The hoist of a toy claw machine has a chain drum that must stay put until it is driven, and this fixed plate brakes it. Its rubbing face is the datum. The acetal drum presses on it with 8 N through a ring from 9.5 mm diameter outward, and at least 8 mN m of braking is wanted, dry. The case gives a seat of 15.1 mm diameter and 1.2 mm depth, from 0.4 to 1.6 mm behind the face, with a slot 3.1 mm wide that reaches 10.2 mm from the axis.

A 2 mm axle turns in the middle; its head, 3.2 by 0.5 mm, bears on the plate's back. In the drum's recess two loose washers with lugs count its turns. The plate ends the count with a lug 41° wide, from 2.9 to 4.5 mm radius and 1.5 mm high, centred 55° clockwise from the slot seen from the drum. It stops 36 mN m. The first washer's disc begins 0.85 mm from the face. 100,000 a year.

Friction decides the size. A disc of 15 mm fills the seat and meets the drum's ring at a mean radius of 6.1 mm. With a friction of about 0.2 for nylon on acetal, 8 N × 6.1 mm × 0.2 gives 10 mN m. The value rests on a dry face, so grease must be kept off.

A key 3 mm wide and 9.6 mm long from the axis stands in the slot and takes the torque. The mould's gate is at its end, away from the rubbing face. A gate can leave a stub of 0.5 mm, so the slot ends 0.6 mm past the key; a key of 10 mm would leave the stub only 0.2 mm.

The lug meets 36 / 3.7 = 10 N at its middle radius, and its root of 4.6 mm² shears with little more than 2 MPa. A boss of 5.4 mm diameter and 0.8 mm height keeps the first washer at its distance. The lug's foot runs in to the boss, 0.8 mm high. Without it a groove 0.2 mm wide and 0.8 mm deep would be left between boss and lug, and the blade of steel that moulds it would soon break.

In the back a pocket 0.6 mm deep sinks the axle's head, so it doesn't rub on the case, and with the boss in front of it 0.9 + 0.8 = 1.7 mm of floor is left to carry the 8 N. The piece is a straight pull.

The model, in build123d:

```python
"""Brake plate. The holding drum rubs on z = 0; the axle's head lies in the back, and the key stands in the case's slot."""

from math import cos, degrees, radians, sin
from build123d import *

Z_TRAVEL = 100
AXLE_D = 2
GEAR_PLAY = 0.15
DRUM_D = 12
DRUM_L = 9
DRUM_GAP = 1
CHAIN_D = 1.8
WIND_R = (DRUM_D + CHAIN_D) / 2
HOIST_TURN = degrees(Z_TRAVEL / WIND_R)
STOP_SLACK = 0.5  # degrees between each pair of lugs at either end of the lift
STOP_W = (3 * 360 - HOIST_TURN) / 6 - STOP_SLACK  # degrees, each of the four lugs
STOP_IN, STOP_OUT, STOP_DISC_D = 2.9, 4.5, 5.4
STOP_PITCH = 1.5
STOP_BOSS = 0.8
BRAKE_PLATE_D, BRAKE_PLATE_T, BRAKE_KEY_W, BRAKE_KEY_R = 15, 1.5, 3, 9.6  # the key's end leaves room in the slot for the gate's stub
DRUM_Y, DRUM_END = 0.6, DRUM_GAP / 2 + DRUM_L
BRAKE_Y = DRUM_Y + DRUM_END
PIN_HEAD_D = 3.2
PIN_HEAD_T = 0.5
ADD, CUT, KEEP = Mode.ADD, Mode.SUBTRACT, Mode.INTERSECT


def rise(sketch, z0, z1, draft=0, mode=ADD, on=Plane.XY):
    """Extrudes a sketch from z0 to z1, up or down, narrowing by the draft."""
    solid = extrude(sketch, abs(z1 - z0), dir=(0, 0, 1), taper=draft, mode=Mode.PRIVATE)
    if z1 < z0:
        solid = solid.mirror(Plane.XY)
    add(on.offset(z0).location * solid, mode=mode)


def rectangle(x0, x1, y0, y1, r=0):
    with BuildSketch() as sketch:
        with Locations(((x0 + x1) / 2, (y0 + y1) / 2)):
            RectangleRounded(abs(x1 - x0), abs(y1 - y0), r) if r else Rectangle(abs(x1 - x0), abs(y1 - y0))
    return sketch.sketch


def polygon(*points):
    area = sum(a[0] * b[1] - b[0] * a[1] for a, b in zip(points, points[1:] + points[:1]))
    with BuildSketch() as sketch:
        Polygon(*(points if area > 0 else points[::-1]), align=None)
    return sketch.sketch


def pad(x0, x1, y0, y1, z0, z1, draft=0, r=0, mode=ADD, on=Plane.XY):
    """A block or pocket with its outline at z0."""
    rise(rectangle(x0, x1, y0, y1, r), z0, z1, draft, mode, on)


def pegs(points, d, z0, z1, draft=0, mode=ADD, on=Plane.XY):
    """Round pegs or holes, d across at z0."""
    with BuildSketch() as sketch:
        with Locations(*points):
            Circle(d / 2)
    rise(sketch.sketch, z0, z1, draft, mode, on)


def polar(r, angle):
    return r * cos(angle), r * sin(angle)


def sector(inner, outer, width, *middles):
    """Pieces of a ring, so many degrees wide."""
    with BuildSketch() as sketch:
        for middle in middles:
            add(polygon((0, 0), *[polar(2 * outer, radians(middle + k * width / 2)) for k in (-1, 0, 1)]))
        Circle(outer, mode=KEEP)
        Circle(inner, mode=CUT)
    return sketch.sketch


WINCH_HEAD_Y = BRAKE_Y + BRAKE_PLATE_T - PIN_HEAD_T - 0.1

with BuildPart() as plate:
    pegs([(0, 0)], BRAKE_PLATE_D, 0, BRAKE_PLATE_T)
    pad(-BRAKE_KEY_R, 0, -BRAKE_KEY_W / 2, BRAKE_KEY_W / 2, 0, BRAKE_PLATE_T)
    pegs([(0, 0)], STOP_DISC_D, 0, -STOP_BOSS)
    rise(sector(STOP_IN, STOP_OUT, STOP_W, -3 * (STOP_W + STOP_SLACK)), 0, -STOP_PITCH)
    rise(sector(2, STOP_OUT, STOP_W, -3 * (STOP_W + STOP_SLACK)), 0, -STOP_BOSS)  # the lug's foot runs in to the boss
    pegs([(0, 0)], PIN_HEAD_D + 0.4, BRAKE_PLATE_T, WINCH_HEAD_Y - BRAKE_Y, mode=CUT)
    pegs([(0, 0)], AXLE_D + GEAR_PLAY, -STOP_BOSS, BRAKE_PLATE_T, mode=CUT)

result = plate.part
```
